Design the moving plate that shuts a high-vacuum valve against a flat seat, 16 mm inside and 26 mm outside, at the bottom of a 26 mm chamber. It carries an O-ring 16 x 2 on its front, which must stay in place each time the plate lifts. On the back, a 7.85 mm steel stem and a thin-walled metal bellows, 20 mm outside and 10 mm inside, join it leak-tight on the same axis. A spring presses it shut with 131 N, and no gas may be trapped on the vacuum side. While the stem's far end is tightened to 2 Nm, the plate must be held so that the bellows isn't twisted. Yearly need: 3,000.

The plate is turned from 316L, which welds to stem and bellows. At 22.8 mm it clears the chamber by 1.6 mm all round.

A dovetail on an 18 mm mean diameter holds the ring: its mouth is 1.85 mm wide, under the 2 mm cord. It is 1.55 mm deep, so the plate's metal face meets the seat at 22% squeeze and the spring can't crush the ring further.

A slot 1.6 mm wide and 1.3 mm deep crosses the face. It vents the groove and takes a blade for tightening. It stops 0.25 mm above the groove's floor, so the ring's track there is unbroken.

On the back, a lip 0.8 mm thick and 0.8 mm high suits a weld to thin diaphragms, and a 7.9 mm socket, 1.2 mm deep, centres the stem. One millimetre of metal remains between socket and slot.

The part in build123d (millimetres):

```python
"""Valve plate."""

from build123d import *

KF_D = 30
PLATE_D, PLATE_T, PLATE_BEVEL, STEM_SOCKET = 22.8, 3.5, 0.9, 1.2
DOVE_D, DOVE_DEPTH, DOVE_MOUTH, DOVE_FLOOR = 18, 1.55, 1.85, 3.3  # dovetail for an O-ring 16 x 2
DOVE_LAND, DOVE_R, DOVE_LIP_R, SLOT_W, SLOT_DEPTH = 0.25, 0.1, 0.2, 1.6, 1.3
BELLOWS_D = 20
LIP_BORE = 18.4
LIP_H = 0.8
STEM_HOLE = 7.9
CUT = Mode.SUBTRACT
UP = (Align.CENTER, Align.CENTER, Align.MIN)


def disc(d, z0, z1, mode=Mode.ADD):
    """A round step or bore from z0 to z1."""
    with Locations((0, 0, (z0 + z1) / 2)):
        Cylinder(d / 2, abs(z1 - z0), mode=mode)


def rim(part, d, z):
    """The round edge of that diameter at that height."""
    return [e for e in part.edges().filter_by(GeomType.CIRCLE) if abs(2 * e.radius - d) < 0.001 and abs(e.arc_center.Z - z) < 0.001]


with BuildPart() as plate:
    disc(PLATE_D, 0, PLATE_T)
    chamfer(rim(plate, PLATE_D, PLATE_T), PLATE_BEVEL)
    disc(BELLOWS_D, PLATE_T, PLATE_T + LIP_H)
    disc(LIP_BORE, PLATE_T, PLATE_T + LIP_H, CUT)
    disc(STEM_HOLE, PLATE_T - STEM_SOCKET, PLATE_T, CUT)
    with BuildSketch(Plane.XZ) as dovetail:
        flank = [(DOVE_MOUTH / 2, 0), (DOVE_MOUTH / 2, DOVE_LAND), (DOVE_FLOOR / 2, DOVE_DEPTH)]
        with Locations((DOVE_D / 2, 0)):
            Polygon(*flank, *[(-x, z) for x, z in reversed(flank)], align=None)
        fillet(dovetail.vertices().group_by(Axis.Y)[-1], DOVE_R)
    revolve(mode=CUT)
    fillet(rim(plate, DOVE_D - DOVE_MOUTH, 0) + rim(plate, DOVE_D + DOVE_MOUTH, 0), DOVE_LIP_R)
    Box(KF_D, SLOT_W, SLOT_DEPTH, align=UP, mode=CUT)  # vents both corners of the dovetail; a blade in it holds the stem for tightening

result = plate.part
```
